The gear case of the drill head needs a cover under its floor that carries the lower guide bearing and keeps the oil in. Measure down from the floor's underside.

The spindle is 260 across and ends 100 down. The bearing is a cylindrical roller bearing, 260 x 400 x 65. Its top 10 sit in a recess in the floor, and the rest hangs below. A lip seal, 260 x 300 x 20, should run near the spindle's end and be replaceable from below. The floor is 120 thick and can be tapped.

Allow 120 kN sideways, the tooth force of one pinion when its opposite idles. There is no thrust. The wrench's flange comes up to 155 below the floor. Outside it is wet. One per rig, 12 a year.

One thick ring can hold both bearing and seal. It is S355, flame-cut to 580 across and 100 thick, which brings its lower face level with the spindle's end.

From above, a seat of 400 H7 is bored 55 deep for the part of the bearing that hangs out of the floor. H7 is at most 0.057 over size; in a plain seat with 0.2 of play the bearing's outer ring would shift under the tooth force, creep and wear the seat. The bearing also centres the ring, so that no separate spigot is needed. For both reasons the floor's designer is asked to bore the recess, 10 deep, to 400 H7 too. At 120 kN the seat has 5.5 MPa. A relief of 350 goes 4 deeper, so that the turning inner ring touches nothing.

From below, a seat of 300 x 20 takes the lip seal, which can be changed with the ring in place. Between seal and relief 21 of steel remain, with a bore of 280 round the spindle.

Eight M20 screws on a circle of 520 go through holes of 22 into the floor. The ring's upper face sits on flange sealant, which keeps the oil in and the water out at the joint.

CAD program (build123d, mm):

```python
"""Nose ring. z is up from its lower face; the floor's underside lies at z = 100."""

from math import cos, radians, sin
from build123d import *

CLEAR = {3: 3.2, 4: 4.5, 6: 6.6, 8: 9, 10: 11, 12: 13.5, 16: 17.5, 20: 22, 24: 26, 36: 39}
LEAD_IN = 1
SEAT_H7 = 0.03  # the middle of H7 at 400, which runs from 0 to 0.057
GUIDE_BEARING = (400, 65)
GUIDE_SEAT = (GUIDE_BEARING[0] + SEAT_H7, 10)  # diameter, and depth of the floor's recess
RELIEF = 4
SHAFT_RELIEF = 350
SHAFT_WAY = 280
NOSE_D, NOSE_T, NOSE_PCD, NOSE_SCREWS, LIP_SEAL = 580, 100, 520, 8, (300, 20)
UP, DOWN = (Align.CENTER, Align.CENTER, Align.MIN), (Align.CENTER, Align.CENTER, Align.MAX)
X = Vector(1, 0, 0)
Z = Vector(0, 0, 1)
CUT = Mode.SUBTRACT


def aim(point, way, across=None):
    """A place at point whose z looks along way, and whose x along across."""
    return Location(Plane(point, x_dir=across, z_dir=way))


def circle_of(pcd, count, start=0):
    return [(pcd / 2 * cos(radians(start + k * 360 / count)), pcd / 2 * sin(radians(start + k * 360 / count))) for k in range(count)]


def under(z, points):
    """Places on the face at z that looks down."""
    return [aim((x, y, z), -Z, X) for x, y in points]


def seat(d, depth):
    """A bore with a lead-in at each current place."""
    Cylinder(d / 2, depth, align=DOWN, mode=CUT)
    Cone(d / 2 - LEAD_IN, d / 2 + LEAD_IN, 2 * LEAD_IN, align=DOWN, mode=CUT)


NOSE_HOLES = circle_of(NOSE_PCD, NOSE_SCREWS, 22.5)

with BuildPart() as nose:
    Cylinder(NOSE_D / 2, NOSE_T, align=UP)
    Hole(SHAFT_WAY / 2)
    with Locations((0, 0, NOSE_T)):
        seat(GUIDE_SEAT[0], GUIDE_BEARING[1] - GUIDE_SEAT[1])
        Cylinder(SHAFT_RELIEF / 2, GUIDE_BEARING[1] - GUIDE_SEAT[1] + RELIEF, align=DOWN, mode=CUT)
    with Locations(*under(0, [(0, 0)])):
        seat(*LIP_SEAL)
    with Locations(*NOSE_HOLES):
        Hole(CLEAR[20] / 2)

result = nose.part
```
